The last gear in a toy car's drive; it turns a wheel's axle. The car needs four, 200,000 a year.

Datum: the outer face of the driving gear, z outward along the axle.

1. Driving gear: acetal, module 0.8, 42 teeth, 20 degrees, profile shift −0.1, from z −4.2 to 0, at 30.4 mm between centres.
2. Axle: steel, 3.94 mm, knurled from z −4.5 to 2, with a 6.4 mm collar whose face is at z 2.2. The gear must not slip on it, and the collar sets its place.
3. A fixed bush faces it at z −5.
4. Ratio to the driving gear: 34 to 42.
5. Torque: 0.13 N m with the wheel blocked.
6. Greased, in a closed case; it should run quietly.

The ratio and centre distance ask for 34 teeth of module 0.8 with a profile shift of +0.1. Blocked, the teeth see 0.13 / 0.0136 = 9.6 N. Over the full 4.2 mm of width that is 9.6 / (4.2 × 0.8 × 0.37) = 8 MPa, so plastic is ample. I take PA6, which runs quietly against acetal and wears less than acetal on itself.

The hub is 8 mm across and 7 mm long, from z −4.8 to the collar, which leaves 0.2 mm of end play at the bush. Its bore is 3.90 mm, 0.04 under the axle, and the knurl bites into it over nearly the whole length.

Ring grooves 1.3 mm deep on both sides leave a 1.6 mm web, close to the 2 mm of the rim, so the teeth cool evenly and stay round. The sprue stands in the groove, and its stub stays below the rim.

The part in build123d (millimetres):

```python
"""Axle gear."""

import math
from build123d import *

DRAFT = 1.0
BUSH_BORE = 4
AXLE_PLAY = 0.06
AXLE_TIGHT = 0.04
AXLE_D = BUSH_BORE - AXLE_PLAY  # before plating; runs in the ISO 2795 bushes
COLLAR_Z = (2.2, 4.0)
AXLE_GEAR = (0.8, 34, 0.1, -4.2, 0)
AXLE_HUB = (-4.8, COLLAR_Z[0])
BACKLASH = 0.12


def discs(places, d):
    with BuildSketch() as sketch:
        Circle(d / 2)
    return [sketch.face().moved(Pos(*at[:2])) for at in places]


def polar(r, degrees):
    return r * math.cos(math.radians(degrees)), r * math.sin(math.radians(degrees))


def lean(height, taper=DRAFT):
    """How far a drafted wall leans over that height."""
    return height * math.tan(math.radians(taper))


def drawn(face, z0, z1, edge=0, taper=DRAFT, ridge=None):
    """A sketch drawn from z0 to z1, narrowing by the draft; its far edges, or those along the ridge, are rounded."""
    with BuildPart() as feature:
        extrude(face, amount=abs(z1 - z0), dir=(0, 0, 1))
        if taper:
            draft(feature.faces().sort_by(Axis.Z)[1:-1], Plane.XY, taper)
        if edge:
            rim = feature.faces().sort_by(Axis.Z)[-1].edges()
            fillet(rim.filter_by(ridge) if ridge else rim, edge)
    solid = feature.solid()
    return (solid if z1 > z0 else solid.mirror(Plane.XY)).moved(Pos(0, 0, z0))


def pad(faces, z0, z1, edge=0, taper=DRAFT, ridge=None, mode=Mode.ADD):
    add([drawn(f, z0, z1, edge, taper, ridge) for f in (faces if isinstance(faces, list) else [faces])], mode=mode)


def turned(profile, at=(0, 0, 0), way=(0, 0, 1), r=0):
    """A profile of (radius, length) turned about the line from a point along a direction."""
    with BuildPart() as feature:
        with BuildSketch(Plane.XZ) as sketch:
            Polygon(*profile, align=None)
            if r:
                fillet([v for v in sketch.vertices() if v.X > 0], r)
        revolve(axis=Axis.Z)
    way = Vector(way).normalized()
    return feature.solid().moved(Plane(at, x_dir=(1, 0, 0) if abs(way.Z) > 0.99 else way.cross(Vector(0, 0, 1)), z_dir=way).location)


def teeth(gear, first=0, count=None):
    """Involute teeth of 20 degrees, the first at that angle; with a count, a sector of them."""
    module, number, shift = gear[:3]
    pitch, angle = module * number / 2, math.radians(20)
    base, tip, root = pitch * math.cos(angle), pitch + module * (0.95 + shift), pitch - module * (1.25 - shift)
    involute = lambda a: math.tan(a) - a
    thick = module * (math.pi / 2 + 2 * shift * math.tan(angle) - BACKLASH)
    half = lambda r: math.degrees(thick / (2 * pitch) + involute(angle) - involute(math.acos(min(base / r, 1))))
    start, step = max(base, root), 360 / number
    flank = (start, (start + tip) / 2, tip)
    with BuildSketch() as sketch:
        with BuildLine():
            edges, corners = [], []
            for k in range(count or number):
                at = first + k * step
                for s in (-1, 1):
                    edges.append(Edge.make_three_point_arc(*(polar(r, at + s * half(r)) for r in flank)))
                    if root < start:
                        edges.append(Edge.make_line(polar(root, at + s * half(start)), polar(start, at + s * half(start))))
                edges.append(Edge.make_line(polar(tip, at - half(tip)), polar(tip, at + half(tip))))
                corners += [polar(root, at - half(start)), polar(root, at + half(start))]
            corners += [(0, 0), (0, 0), corners[0]] if count else corners[:1]
            add(edges + [Edge.make_line(a, b) for a, b in zip(corners[1::2], corners[2::2])])
        make_face()
    return sketch.face()


def toothed(gear):
    extrude(teeth(gear).moved(Pos(0, 0, gear[3])), amount=gear[4] - gear[3], dir=(0, 0, 1))


def groove(r0, r1, z0, z1):
    """A ring cored out from z0 to z1."""
    side = lean(abs(z1 - z0), 2)
    add(turned([(r0, z0), (r1, z0), (r1 - side, z1), (r0 + side, z1)]), mode=Mode.SUBTRACT)


def bore(d, z0, z1, lead=0.3):
    """A bore through a hub, with a lead-in at both ends."""
    r = d / 2
    add(turned([(0, z0), (r + lead, z0), (r, z0 + lead), (r, z1 - lead), (r + lead, z1), (0, z1)]), mode=Mode.SUBTRACT)


gear = AXLE_GEAR
hub = AXLE_HUB
hub_d = 8
bore_d = AXLE_D - AXLE_TIGHT

rim = gear[0] * (gear[1] / 2 - 1.25) - 2
with BuildPart() as part:
    toothed(gear)
    pad(discs([(0, 0)], hub_d), gear[4], hub[1])
    pad(discs([(0, 0)], hub_d), gear[3], hub[0])
    groove(hub_d / 2 + 0.2, rim, gear[4], gear[4] - 1.3)
    groove(hub_d / 2 + 0.2, rim, gear[3], gear[3] + 1.3)
    bore(bore_d, *hub)

result = part.part
```
